A lithium pouch, 52 x 36 x 9 mm, lies in a tray in the forearm with 0.5 mm of play round it. A circuit board, 63 x 36 mm and centred over it, closes the tray 2.2 mm above the pouch. Something has to keep the pouch from rattling against the board and still let it swell with age. The battery's lead leaves at the middle of one short end and rises through a notch in the board, 7 mm wide, that ends 27 mm from the centre. The board's screws stand 28.8 mm either side of the centre. The space is dry, and the arm is shaken and knocked all day. Sixty a year.

A hard spacer would stop the rattle but press on a swelling pouch, so this is a soft foam sheet, cut by laser, with adhesive on one face to hold it to the board. No tool is needed for 60 a year.

It is 3 mm thick in a gap of 2.2 mm. That squeezes it by 0.8 mm, about a quarter, which holds the pouch down from the first day and leaves foam to yield as the pouch grows.

At 48 x 32 mm it stays 2 mm inside the pouch's edges all round and spreads the pressure over most of its face. Its end lies 24 mm from the centre, 3 mm short of the notch, so the lead rises freely, and it keeps clear of the screws. The corners have a 3 mm radius, so they don't peel.

The model, in CadQuery:

```python
"""Battery pad. Holds the pouch off the board, and gives way as it swells.
The centre of pouch and board lies at x = 186, y = 19.5, measured from the elbow; the face at z = 3 sticks to the board."""

import cadquery as cq

HATCH_AT = (186, 19.5, -23.5)
BATTERY = (52, 36, 9)
BATTERY_PAD_T = 3


x, y, _ = HATCH_AT

pad = (
    cq.Workplane("XY", origin=(x, y, 0))
    .rect(BATTERY[0] - 4, BATTERY[1] - 4)
    .extrude(BATTERY_PAD_T)
    .edges("|Z")
    .fillet(3)
)

result = pad
```
